Halfway up a robot's hollow upper arm is a 70 × 130 mm window, through which fitters reach the plugs that join two halves of the wiring. The part wanted closes it against dust and carries the plugs' bracket on its inner face, so that both come out together. With the window's centre as datum, the arm has a milled recess of 105 × 165, 2 deep, with 14 mm corners and M5 threads at ±44 across and ±72 along; the bracket's foot has two holes for M4 screws at ±22 across and 14 below the centre. The yearly need is 400.

The lid has two jobs, to seal and to carry a light bracket, and a flat steel sheet does both. At 104 × 164 with 14 mm corners it fits the recess with half a millimetre to each side, and overlaps the window by 17 mm all round. That leaves a broad face for sealant between the window and the edge.

The thickness of 3.04 mm comes from the bracket: its M4 screws thread straight into the lid, which gives them about four turns. That is enough for a few plugs, and saves welded nuts. Four plain 5.5 mm holes take the M5 screws.

S235 is cheap and paints well. The laser cuts outline and plain holes, the two M4 holes are tapped, and the lid needs no bend.

The model, in CadQuery:

```python
"""Arm window lid, from the window's centre: y points down the arm, and the inner face lies on z = 0."""

import cadquery as cq

CLEAR = {3: 3.4, 4: 4.5, 5: 5.5, 6: 6.6, 8: 9, 10: 11, 12: 13.5}
SHEET = 3.04
WINDOW_LID = (104, 164)
BREAK_SCREWS = (44, 14)

result = (
    cq.Workplane("XY")
    .box(*WINDOW_LID, SHEET, centered=(True, True, False))
    .edges("|Z")
    .fillet(14)
    .faces(">Z")
    .workplane(origin=(0, 0, SHEET))
    .rarray(WINDOW_LID[0] - 16, WINDOW_LID[1] - 20, 2, 2)
    .hole(CLEAR[5])
    .faces(">Z")
    .workplane(origin=(0, 0, SHEET))
    .pushPoints([(x * BREAK_SCREWS[0] / 2, BREAK_SCREWS[1]) for x in (-1, 1)])
    .hole(4)
)
```
